This piece cools one 47 mm pole of a disc thyristor and carries its 1,260 A rms to a busbar; an identical piece, turned over about x, serves the other pole 26 mm away, with at least 8 mm of air between them. From the seat's centre, z pointing away from the disc, air flows along y at 9 m/s and takes 550 W. Two M12 bolts in 17.3 mm sleeves pass at y = ±52.5. The clamp presses with 34 kN, either through a steel pad 27.8 mm across on the axis or through two 33.5 mm washers at the bolts, and its hardware needs a slot 35 mm wide above them. A 3 × 10 mm spring pin centres the pole. Busbar bolts, M12, stand at x, y = 165, −17.5 and 140, −42.5; M8 panel screws enter along x at x = 100, y = 17.5 and 52.5, 20 mm deep. An M3 screw at x, y = 120, −8 holds a snubber lead. Room is 155 mm along y and 78 mm in z. We need 10,000 a year.

A constant section with many fins points to extrusion, in 6063-T6, sawn to 140 mm. That length just holds the 34 mm spot faces at the bolts. The centre is 23 mm thick. A 28 mm recess, 3 mm deep, takes the pad at 34,000/564 = 60 MPa, and the 20 mm left under it spreads the force over the pole.

Two diagonal arms taper outward as the heat leaves them and carry fins on both faces. The fins taper from 2 mm tips and have 0.9 mm radii for the die. Ribs beside the disc reach at most 7 mm past the seat, leaving 12 mm between the pieces.

A 12 mm rib runs out as the tab, milled back to 60 mm wide. Through a bolt hole it keeps 564 mm², or 2.2 A/mm². The M8 threads sit in the rib's edge. Seat and tab faces stay bare; the rest is anodised.

The model, in build123d:

```python
"""Finned half."""

from math import radians, tan
from build123d import *

WIDTH, LENGTH, HEIGHT = 200, 140, 69.5
BASE = 23  # seat to channel floor
SEAT_W = 84  # milled land, left bare, for poles up to 47; discs from 22 high keep 8 of air between the ribs
ARM_TOP_ANGLE, ARM_UNDER_ANGLE, ARM_FOOT, ARM_END = 35.5, 48, 37, 4
FIN_TIP, FIN_TAPER, FIN_SUNK, DIE_R = 2, 1.8, 2.5, 0.9
UPRIGHT_FINS = [(20.2, 66.5), (31, 57), (41.5, 68), (51.5, 61.5), (61, 68.5), (70, 64.5),
                (78.5, HEIGHT), (85.5, HEIGHT), (92, HEIGHT)]  # x and z of each tip
OUTER_FINS = [(WIDTH / 2, z) for z in (41, 49, 56, 62)]
FLAT_FINS = {1: [(94, 33)] + OUTER_FINS, -1: [(99, 12), (93, 22), (WIDTH / 2, 32)] + OUTER_FINS}
RIBBED_END = 98
RIBBED_FINS = {1: (-1, 2.5), -1: (-3.5, -1)}  # z of the ribbed face, z of the back at the tip
RIBBED_ROOTS = {1: [(56, 4.5), (48, 13.5)], -1: [(40, 4)]}  # where the back runs into the arm
RIBS, RIB_H, RIB_FOOT, RIB_ANGLE = 10, 3.5, 3.5, 80
TAB_L, TAB_W, TAB_T, TAB_Z = 80, 60, 12, 12.5  # both faces are left bare for the current
TAB_ROOT = WIDTH / 2
TAB_TIP = TAB_ROOT + TAB_L
BUS_D, BUS_END, BUS_SIDE, BUS_STEP = 13, 15, 17.5, 25
BUS_HOLES = [(TAB_TIP - BUS_END - i * BUS_STEP, -BUS_SIDE - i * BUS_STEP) for i in range(2)]
SENSE_D, SENSE_AT = 3, (TAB_ROOT + 20, -8)  # M3 for a snubber lead
MOUNT_D, MOUNT_Y, MOUNT_Z = 8, (17.5, 52.5), TAB_Z + TAB_T / 2  # M8-6H for the insulating panel
MOUNT_DEPTH, MOUNT_CORE, MOUNT_DRILLED = 20, 6.8, 24
BOLT_PITCH, BOLT_HOLE = 105, 17.5
BOLT_Y = (-BOLT_PITCH / 2, BOLT_PITCH / 2)
SPOT_D, SPOT_Z = 34, BASE - 0.5  # spot faces that seat and centre the thrust washers
BREAK = 0.5  # size of chamfers
PIN_D = 3
PIN_L = 10
PIN_PROUD = 1.3
PIN_DEPTH = PIN_L - PIN_PROUD
PAD_SEAT_D, PAD_SEAT_Z = 28, BASE - 3  # recess that centres the pad and backs its whole underside
THRUST_T = 3
UP = (Align.CENTER, Align.CENTER, Align.MIN)


def arm_top(x):
    return x * tan(radians(ARM_TOP_ANGLE))


def arm_under(z):
    return ARM_FOOT + z / tan(radians(ARM_UNDER_ANGLE))


def fin_corners(free_length):
    """A tapered fin with its tip at the origin and its root toward -y."""
    length = free_length + FIN_SUNK
    root = FIN_TIP / 2 + length * tan(radians(FIN_TAPER))
    return (-root, -length), (root, -length), (FIN_TIP / 2, 0), (-FIN_TIP / 2, 0)


def wing(side):
    """One arm with its fins, drawn toward +x; side 1 carries the tab."""
    face, back = RIBBED_FINS[side]
    neck = HEIGHT - ARM_END
    with BuildSketch() as arm:
        Polygon((0, 0), (ARM_FOOT, 0), (arm_under(neck), neck), (WIDTH / 2, neck), (WIDTH / 2, HEIGHT),
                (HEIGHT / arm_top(1), HEIGHT), align=None)
        Rectangle(UPRIGHT_FINS[0][0], BASE, align=Align.MIN)
        for x, z in UPRIGHT_FINS:
            with Locations((x, z)):
                Polygon(*fin_corners(z - arm_top(x)), align=None)
        for x, z in FLAT_FINS[side]:
            with Locations(Pos(x, z) * Rot(Z=-90)):
                Polygon(*fin_corners(x - arm_under(z)), align=None)
        Polygon((ARM_FOOT, 0), (SEAT_W / 2, 0), (SEAT_W / 2, face), (RIBBED_END, face), (RIBBED_END, back),
                *RIBBED_ROOTS[side], align=None)
        with Locations(((SEAT_W / 2 + RIBBED_END) / 2, face - RIB_H / 2)):
            with GridLocations((RIBBED_END - SEAT_W / 2 - RIB_FOOT) / (RIBS - 1), 0, RIBS, 1):
                Trapezoid(RIB_FOOT, RIB_H, RIB_ANGLE, rotation=180)
        if side == 1:
            with Locations((ARM_FOOT, TAB_Z)):
                Rectangle(TAB_TIP - ARM_FOOT, TAB_T, align=Align.MIN)
        square = (0, SEAT_W / 2, TAB_TIP)
        fillet([v for v in arm.vertices() if round(v.X, 3) not in square], DIE_R)
    return arm.sketch


def profile():
    tab_side, plain_side = wing(1), wing(-1)
    with BuildSketch() as section:
        add(plain_side)
        mirror(about=Plane.YZ, mode=Mode.REPLACE)
        add(tab_side)
    return section.sketch


section = profile()
with BuildPart() as half:
    with BuildSketch(Plane.XZ):
        add(section)
    extrude(amount=LENGTH / 2, both=True)
    with BuildSketch(Plane.XY.offset(TAB_Z)):  # the flange is cut back on both sides of the tab
        with Locations((TAB_ROOT, 0)):
            Rectangle(TAB_L, LENGTH, align=(Align.MIN, Align.CENTER))
            Rectangle(TAB_L, TAB_W, align=(Align.MIN, Align.MAX), mode=Mode.SUBTRACT)
    extrude(amount=TAB_T, mode=Mode.SUBTRACT)
    for z, turn in ((TAB_Z, 180), (TAB_Z + TAB_T, 0)):
        with Locations([Pos(x, y, z) * Rot(X=turn) for x, y in BUS_HOLES]):
            CounterSinkHole(BUS_D / 2, BUS_D / 2 + BREAK, TAB_T, 90)
    with Locations(SENSE_AT):
        Hole(SENSE_D / 2)
    with Locations([Pos(0, y) * Rot(X=180) for y in BOLT_Y]):
        CounterSinkHole(BOLT_HOLE / 2, BOLT_HOLE / 2 + BREAK, BASE, 90)
    with Locations([(0, y, SPOT_Z) for y in BOLT_Y]):
        Cylinder(SPOT_D / 2, THRUST_T, align=UP, mode=Mode.SUBTRACT)
        CounterSinkHole(BOLT_HOLE / 2, BOLT_HOLE / 2 + BREAK, BASE, 90)
    with Locations([Pos(TAB_ROOT, y, MOUNT_Z) * Rot(Y=90) for y in MOUNT_Y]):
        CounterSinkHole(MOUNT_D / 2, (MOUNT_D + BREAK) / 2, MOUNT_DEPTH, 90)
        Hole(MOUNT_CORE / 2, MOUNT_DRILLED)
    with Locations(Rot(X=180)):
        CounterSinkHole(PIN_D / 2, PIN_D / 2 + BREAK, PIN_DEPTH, 90)
    with Locations((0, 0, BASE)):
        Hole(PAD_SEAT_D / 2, BASE - PAD_SEAT_Z)
    chamfer(half.edges(Select.LAST).sort_by(Axis.Z)[-1], BREAK)

result = half.part
```
